This is the bottom piece of a six-axis arm: it bolts to a pedestal and takes the first joint. 50 a year.

Datum: the arm's axis on the pedestal's top.

- Pedestal: four M8 threads on a 132 mm circle at 45°, and two 8 mm dowels on the same circle at 0° and 180°. The distance between the dowels may vary by a few hundredths.
- Joint: its round flange ends in a spigot 103.95 mm across and 11.5 long, with ten M4 threads round it, 6 mm from the shoulder, at ±30, ±62, ±90, ±118 and ±150°. The shoulder is 112 mm across and must sit 25 mm above the pedestal. Above it the joint turns, so screws must go in from the side.
- A 6 mm cable comes up the middle; leave at least 40 mm to thread it.

The joint's clutch slips at 200 N m. Take that as twist, and the same again as tilt. The foot must stay within 160 mm.

Everything is round about one axis, so the foot is turned from aluminium bar. The bolt and dowel holes follow on a mill in one set-up, which keeps them true to each other.

The base flange is 149 mm across and 8 mm thick, and a cone leads up to the 116 mm neck. A 104 mm socket, 12 deep, takes the spigot with 0.5 mm left below it, so the shoulder seats. Its wall is 6 mm, enough to sink ten countersunk M4 screws from the side. The twist puts 200/0.052/10 = 385 N on each, the tilt up to about 860 N.

Each dowel takes 200/(2·0.066) = 1.5 kN, or 24 MPa on 8 mm of flange. One sits in an 8.02 mm hole. The other has a slot 1 mm longer along the radius, so it stops twist but ignores scatter in the spacing. Spot faces of 14 mm let the M8 heads down beside the neck. The 60 mm bore leaves room to thread the cable.

The part in CadQuery (millimetres):

```python
"""Foot."""

import math
import cadquery as cq

FOOT_D, FOOT_H, FOOT_PCD, FOOT_SEAT = 149, 25, 132, 8
FOOT_DOWEL, DOWEL_SLOT = 8, 1  # a dowel that only clocks its piece stands in a radial slot, so much longer than wide
BRANCH, SOCKET, SOCKET_L = 116, 104, 12
RADIAL_M, RADIAL_AT = 4, (30, 62, 90, 118, 150)
CLEAR = 4.5
SEAT = 0.02
BORE = 60
CHAMFER, SOCKET_CHAMFER = 0.5, 0.4


def polar(r, angle):
    return r * math.cos(math.radians(angle)), r * math.sin(math.radians(angle))


def socket_screws(z):
    """The places of the screws round a joint's socket; none lies where the next housing would shut out the key."""
    return [
        cq.Plane(origin=(*polar(BRANCH / 2, side * angle), z), xDir=(0, 0, 1), normal=(*polar(1, side * angle), 0))
        for side in (-1, 1)
        for angle in RADIAL_AT
    ]


floor = FOOT_H - SOCKET_L
foot = (
    cq.Workplane("XZ")
    .polyline([
        (BORE / 2, CHAMFER),
        (BORE / 2 + CHAMFER, 0),
        (FOOT_D / 2 - CHAMFER, 0),
        (FOOT_D / 2, CHAMFER),
        (FOOT_D / 2, FOOT_SEAT),
        (BRANCH / 2, FOOT_H - 11),
        (BRANCH / 2, FOOT_H),
        (SOCKET / 2 + SOCKET_CHAMFER, FOOT_H),
        (SOCKET / 2, FOOT_H - SOCKET_CHAMFER),
        (SOCKET / 2, floor),
        (BORE / 2 + CHAMFER, floor),
        (BORE / 2, floor - CHAMFER),
    ])
    .close()
    .revolve(360, (0, 0, 0), (0, 1, 0))
)

foot = (
    foot.copyWorkplane(cq.Workplane("XY", origin=(0, 0, FOOT_H)))
    .polarArray(FOOT_PCD / 2, 45, 360, 4)
    .cboreHole(8.5, 14, FOOT_H - FOOT_SEAT, FOOT_H)
    .pushPoints([(FOOT_PCD / 2, 0)])
    .hole(FOOT_DOWEL + SEAT, FOOT_H)
    .pushPoints([(-FOOT_PCD / 2, 0)])
    .slot2D(FOOT_DOWEL + SEAT + DOWEL_SLOT, FOOT_DOWEL + SEAT)
    .cutBlind(-FOOT_H)
)

# For ISO 10642 heads.
for place in socket_screws(FOOT_H - SOCKET_L / 2):
    foot = (
        foot.copyWorkplane(cq.Workplane(place))
        .pushPoints([(0, 0)])
        .cskHole(CLEAR, 2 * 1.12 * RADIAL_M, 90, (BRANCH - SOCKET) / 2 + 1)
    )

result = foot
```
